This part closes the motor side of a positioner's rotation reducer, keeps in 0.36 litres of soft grease, which must be filled through it, and carries the input housing with a 9 kg motor centred about 230 mm from the reducer's flange face. Measured from that face toward the motor, the reducer has a 159.96 mm spigot 10 mm long with an O-ring, gears 128 mm across between 14 and 24 mm, a 190 mm flange with sixteen M8 holes and one 6 mm dowel hole (146.25°) on 175 mm, and M6 threads on that circle at 56.25° and 236.25°. The housing's face lies at 57 mm, with a 69.96 mm spigot 8 mm long, also with an O-ring, and four M8 holes on 110 mm at ±37° and 180 ± 37°; the motor's peak torque is 12 Nm, and 60 are needed a year in a welding cell.

Everything that matters is concentric, so the ring is turned, from C45 bar, with a 160 mm bore for the reducer and a 70 mm bore for the housing.

Between them lies a gear room 136 mm across. It clears the gears by 4 mm all round and 3 mm at their motor ends. The flange is 27 mm thick, and the sixteen M8 bolts pass through it. Two counterbored M6 holes let ring and reducer be joined and greased on the bench before they go into the frame.

Toward the motor the hub steps down, and its last 10 mm is milled to four lobes that carry the housing's M8 threads. These holes are blind and end 10 mm short of the gear room, so no grease leaks along a screw. Grease enters at an M8 × 1 port in the rim.

The part in build123d (millimetres):

```python
"""Rotation ring; z runs from the motor's flange face toward the reducer, whose flange face lies at z = 151."""

from math import cos, hypot, radians, sin
from types import SimpleNamespace
from build123d import *

LEAD_IN = 0.5                   # chamfer at bores and spigots
WALL_PLAY = 0.2                 # off the hub's diameter
PITCH = {3: 0.5, 5: 0.8, 6: 1.0, 8: 1.25, 10: 1.5}
TAP_DRILL = {3: 2.5, 5: 4.2, 6: 5.0, 8: 6.8, 10: 8.5}
CLEARANCE = {3: 3.4, 5: 5.5, 6: 6.6, 8: 9.0, 10: 11.0}
COUNTERBORE = {6: 11.0, 8: 14.0, 10: 18.5}             # the M10's takes a washer
SMALL_DOWEL_D = 6
MODULE = 1
PINION_TEETH = 18
RING_PINS = 40
FLANGE_Z = 151                  # motor side of the case flange
CASE_Z = 141                    # motor end of the case
MAIN_BEARING_Z = 144
MAIN_BEARING_SECTION = 13
OUTPUT_SCREWS = 5               # in each of two arcs, M10
FLANGE_BOLTS = 16               # M8
KEEPER_GAPS = (2, 10)
KEEPER_HEAD_ROOM = 6.5
CLOCK_GAP = 6
GREASE_PLUG_D = 8
GREASE_D = 7.0
INLET_Z = 135.5
INLET_THREAD = 10
OUTLET_D = 4
CRANK_BEARING_W = 10


def reducer_size(**size):
    """One frame size of the reducer, with what follows from its catalogue sizes."""
    r = SimpleNamespace(**size)
    r.crank_r = MODULE * (PINION_TEETH + r.spur_teeth) / 2
    r.ratio = 1 + RING_PINS * r.spur_teeth / PINION_TEETH
    r.bearing_d = r.pin_circle + 16
    r.journal_d = r.bearing_d - 2 * MAIN_BEARING_SECTION
    r.pins_from = MAIN_BEARING_Z + r.bearing_w
    r.pins_to = r.pins_from + 2 * r.disc_t + 2
    r.disc_z = (r.pins_from + 0.5, r.pins_to - 0.5 - r.disc_t)
    r.seal_z = r.pins_to + r.bearing_w + OUTLET_D
    r.flange_top = FLANGE_Z + r.flange_t
    r.crank_bearing_z = (r.pins_from - CRANK_BEARING_W, r.pins_to)
    r.bolts = [(r.bolt_circle / 2, 360 * k / FLANGE_BOLTS) for k in range(FLANGE_BOLTS)]
    r.gaps = [(radius, angle + 180 / FLANGE_BOLTS) for radius, angle in r.bolts]
    r.screws = [(r.screw_circle / 2, arc + r.screw_step * (k - OUTPUT_SCREWS // 2)) for arc in (0, 180) for k in range(OUTPUT_SCREWS)]
    return r


ROTATION = reducer_size(flange_d=190, flange_t=24.5, bolt_circle=175, spigot_d=160, output_z=203, output_d=128, pilot_d=40,
                        screw_circle=102, screw_step=22.5, dowel_r=32, clock=0, spur_teeth=54, pin_circle=128, bearing_w=12, disc_t=10,
                        ring_t=27, hub_d=154, gear_room_d=136, inlet_gap=8, stop_gaps=())
REGISTER_D = 70                 # both spigots of the input housing
HUB_Z = 94
EAR_SCREW_CIRCLE, EAR_SCREW_ANGLE = 110, 37            # the housing's four M8
HUB_STEPS = ((128, 104), (148, 110))                   # diameter, and the height that it runs to
CORE_D, LOBE_D, LOBE_BLEND = 94, 16, 7.5               # the first step is milled to a core with a lobe at each of the housing's screws
GEAR_ROOM_Z = 124
RING_THREAD = 16
DOWNWARD = (Align.CENTER, Align.CENTER, Align.MAX)


def polar(radius, angle):
    return radius * cos(radians(angle)), radius * sin(radians(angle))


def on_circle(diameter, count, start=0):
    return [polar(diameter / 2, start + 360 * k / count) for k in range(count)]


def bolt_holes(size):
    return [polar(*bolt) for bolt in size.bolts]


def gap_holes(size, *gaps):
    return [polar(*size.gaps[k]) for k in gaps]


def chamfered(corners):
    """A closed section from corners (r, z) or (r, z, chamfer)."""
    points = []
    for k, (r, z, *size) in enumerate(corners):
        if not size:
            points.append((r, z))
            continue
        for other in (corners[k - 1], corners[(k + 1) % len(corners)]):
            run = hypot(other[0] - r, other[1] - z)
            points.append((r + (other[0] - r) * size[0] / run, z + (other[1] - z) * size[0] / run))
    return points


def half_section(corners):
    """The section of a round piece, ready to revolve about z."""
    with BuildSketch(Plane.XZ) as sketch:
        Polygon(*chamfered(corners), align=None)
    return sketch.sketch


def blind_thread(d, depth):
    """Cuts a tapped blind hole at each current location: the thread, and three pitches of drilled hole under it."""
    Cylinder(d / 2, depth, align=DOWNWARD, mode=Mode.SUBTRACT)
    Cylinder(TAP_DRILL[d] / 2, depth + 3 * PITCH[d], align=DOWNWARD, mode=Mode.SUBTRACT)


def bore(d, depth):
    """Cuts a round hole of that depth at each current location."""
    Cylinder(d / 2, depth, align=DOWNWARD, mode=Mode.SUBTRACT)


def facing(origin, normal, x_dir=(1, 0, 0)):
    return Location(Plane(origin=origin, x_dir=x_dir, z_dir=normal))


def radial(radius, angle, z):
    """A place on a round face that looks outward."""
    return facing((*polar(radius, angle), z), (*polar(1, angle), 0), (0, 0, 1))


def underside(z):
    """A face at that height that looks down; patterns on it are mirrored in y."""
    return facing((0, 0, z), (0, 0, -1))


EAR_SCREWS = on_circle(EAR_SCREW_CIRCLE, 2, EAR_SCREW_ANGLE) + on_circle(EAR_SCREW_CIRCLE, 2, -EAR_SCREW_ANGLE)


def ring_section(size):
    """Mounting ring: up its outside from the hub's face, then down its inside."""
    (first_d, first_z), (second_d, second_z) = HUB_STEPS
    hub_r, back = (size.hub_d - WALL_PLAY) / 2, FLANGE_Z - size.ring_t
    return [(first_d / 2, HUB_Z), (first_d / 2, first_z), (second_d / 2, first_z, 1), (second_d / 2, second_z), (hub_r, second_z, 1), (hub_r, back),
            (size.flange_d / 2, back, LEAD_IN), (size.flange_d / 2, FLANGE_Z, LEAD_IN), (size.spigot_d / 2, FLANGE_Z, 1), (size.spigot_d / 2, CASE_Z - 0.5),
            (size.gear_room_d / 2, CASE_Z - 0.5), (size.gear_room_d / 2, GEAR_ROOM_Z), (REGISTER_D / 2, GEAR_ROOM_Z), (REGISTER_D / 2, HUB_Z, 1)]


def lobe_outline():
    """The ring's face to the input housing."""
    with BuildSketch() as sketch:
        Circle(CORE_D / 2)
        for screw in EAR_SCREWS[::2]:
            SlotCenterPoint((0, 0), screw, LOBE_D)
        fillet([corner for corner in sketch.vertices() if abs(hypot(corner.X, corner.Y) - CORE_D / 2) < 0.01 and abs(corner.Y) > 1], LOBE_BLEND)
    return sketch.sketch


def grease_inlet(size):
    return radial(size.flange_d / 2, size.gaps[size.inlet_gap][1], INLET_Z)


size = ROTATION

first_d, first_z = HUB_STEPS[0]
with BuildPart() as ring:
    revolve(half_section(ring_section(size)), Axis.Z)
    with BuildSketch(Plane.XY.offset(HUB_Z)):
        Circle(first_d)
        add(lobe_outline(), mode=Mode.SUBTRACT)
    extrude(amount=first_z - HUB_Z, mode=Mode.SUBTRACT)
    with Locations(Pos(0, 0, FLANGE_Z)):
        with Locations(bolt_holes(size)):
            bore(CLEARANCE[8], size.ring_t)
        with Locations(gap_holes(size, CLOCK_GAP)):
            bore(SMALL_DOWEL_D, size.ring_t)
    with Locations([facing((x, y, FLANGE_Z - size.ring_t), (0, 0, -1)) for x, y in gap_holes(size, *KEEPER_GAPS)]):
        CounterBoreHole(CLEARANCE[6] / 2, COUNTERBORE[6] / 2, KEEPER_HEAD_ROOM, size.ring_t)
    with Locations(underside(HUB_Z)):
        with Locations(EAR_SCREWS):
            blind_thread(8, RING_THREAD)
    with Locations(grease_inlet(size)):
        bore(GREASE_PLUG_D, INLET_THREAD)
        bore(GREASE_D, (size.flange_d - size.gear_room_d) / 2 + 1)

result = ring.part
```
